In a servo motor's winding, six coil leads must be joined into one star point, by a part that lies flat on a plastic carrier round its 51.9 mm collar. The leads are 1.8 mm thick and rise parallel to the motor's axis at a radius of 31.2 mm, at 30, 90, 150, 210, 270 and 330 degrees; six live leads of the same size and radius pass halfway between them and must not be touched. Each lead brings 11.5 A at rated load and about 35 A for short peaks, the next conductor lies 1.5 mm above the carrier's face with a 0.5 mm film between, and 10,000 are needed a year.

The film leaves 1 mm of height, so the part is a flat ring stamped from 1 mm copper strip. Its bore is 52.2 mm, which clears the collar by 0.15 mm a side and centres it.

The live leads set the outside. Their inner edges stand at a radius of 30.3 mm, and a rim at 29.3 mm keeps 1 mm away. Six eyes reach out from the rim only where a lead is to be joined. Each is 4.2 mm wide with a 2 mm hole, so the lead drops through with 0.1 mm a side for solder and has 1.1 mm of copper round it.

The ring's section is 3.2 x 1 mm. Even if one stretch carried a whole lead's 11.5 A, that would be 3.6 A/mm², well below what the wire itself bears.

The model, in build123d:

```python
"""Star ring."""

from build123d import *

lead_r = 31.2
lead_hole = 2
eye_d = 4.2
ring_bore = 52.2
ring_od = 58.6
ring_t = 1
star_eyes = range(30, 390, 60)


def ring_blank(eyes):
    """A copper ring with an eye for each coil lead that it takes."""
    with BuildSketch(mode=Mode.PRIVATE) as blank:
        Circle(ring_od / 2)
        for angle in eyes:
            with PolarLocations(lead_r - 1.5, 1, angle):
                SlotCenterToCenter(3, eye_d)
            with PolarLocations(lead_r, 1, angle):
                Circle(lead_hole / 2, mode=Mode.SUBTRACT)
        Circle(ring_bore / 2, mode=Mode.SUBTRACT)
    return blank.sketch


with BuildPart() as ring:
    extrude(ring_blank(star_eyes), amount=ring_t)

result = ring.part
```
